- The bracket carries a drone's nose camera so that it looks forward and 25 degrees down.
- Body: a nearly upright nose wall with two holes for M3 screws, 56 mm apart on a level line.
- Camera: 44 mm wide, 30 mm high, 30 mm deep, 85 g. Its underside has two M3 threads, 6 mm deep, 20 mm apart and 10 mm in front of its back face.
- Lamps: one 25 mm lamp on each side of the camera, centred 35 mm from its middle, with their undersides 2.5 mm above the camera's.
- The camera's lead leaves its back face and needs at least 15 mm to the wall.
- Rotor vibration runs from 63 Hz in hover to 100 Hz.
- Outdoors, with fertiliser mist.
- 3,000 a year.

One flat blank with a single bend gives both faces: a bar on the wall and a shelf under the camera. It is laser-cut from 3 mm 5052-H32, which takes a bend of 3 mm inside radius, and is anodised against the mist.

The bar is 68 x 14 mm with its holes 56 mm apart. A neck 36 mm wide rises from it and bends through 115 degrees, so the shelf slopes 25 degrees down toward the front. The shelf is 36 x 30 mm and ends short of the lamps on both sides. The camera's back starts 10 mm out from the bend, which leaves about 18 mm to the wall at its lower edge and more above.

Strength doesn't set the thickness. The camera's 0.83 N acts about 37 mm from the wall: 31 N mm on 54 mm3 is 0.6 MPa. The 3 mm is for stiffness, and the resonance with the camera on is still to be tested.

The model, in build123d:

```python
"""Camera bracket. Its back lies against the wall on z = 0, with the origin midway between the wall's screws; y points up the wall and z forward."""

from math import radians, tan
from build123d import *

SIDES = (1, -1)
M3_CLEAR = 3.4
CAMERA_SCREW_X = 28
CAMERA_TILT = 25
ADD, CUT = Mode.ADD, Mode.SUBTRACT
ON_BASE = (Align.CENTER, Align.CENTER, Align.MIN)


def oblong(w, h, r=0, at=(0, 0), plane=Plane.XY):
    with BuildSketch(plane) as sketch:
        with Locations(at):
            if 2 * r >= min(w, h):
                SlotOverall(max(w, h), min(w, h), rotation=90 * (h > w))
            elif r:
                RectangleRounded(w, h, r)
            else:
                Rectangle(w, h)
    return sketch.sketch


def posts(d, places, z0, z1, mode=ADD, draft=0):
    """Round bosses or holes along z, from z0 to z1."""
    with Locations(*(Plane((x, y, z0), z_dir=(0, 0, z1 - z0)) for x, y in places)):
        if draft:
            Cone(d / 2, d / 2 - abs(z1 - z0) * tan(radians(draft)), abs(z1 - z0), align=ON_BASE, mode=mode)
        else:
            Cylinder(d / 2, abs(z1 - z0), align=ON_BASE, mode=mode)


BRACKET_T, BRACKET_BEND, BRACKET_RISE, SHELF = 3, 3, 12, (36, 30)
BRACKET_BAR, BAR_SCREWS = (2 * CAMERA_SCREW_X + 12, 14), [(s * CAMERA_SCREW_X, 0) for s in SIDES]
SHELF_SCREWS = [(x, -20) for x in (-10, 10)]
ON_SHELF = Pos(0, BRACKET_RISE, BRACKET_T + BRACKET_BEND) * Rot(CAMERA_TILT - 90, 0, 0) * Pos(0, 0, BRACKET_T + BRACKET_BEND)

with BuildPart() as bracket:
    extrude(oblong(*BRACKET_BAR, 3), BRACKET_T)
    extrude(oblong(SHELF[0], BRACKET_RISE, 0, (0, BRACKET_RISE / 2)), BRACKET_T)
    revolve(bracket.faces().sort_by(Axis.Y)[-1], Axis((0, BRACKET_RISE, BRACKET_T + BRACKET_BEND), (1, 0, 0)), 90 + CAMERA_TILT)
    extrude(oblong(*SHELF, 0, (0, -SHELF[1] / 2), Plane(ON_SHELF)), -BRACKET_T)
    posts(M3_CLEAR, BAR_SCREWS, 0, BRACKET_T, CUT)
    with Locations(ON_SHELF):
        posts(M3_CLEAR, SHELF_SCREWS, 0, -BRACKET_T, CUT)

result = bracket.part
```
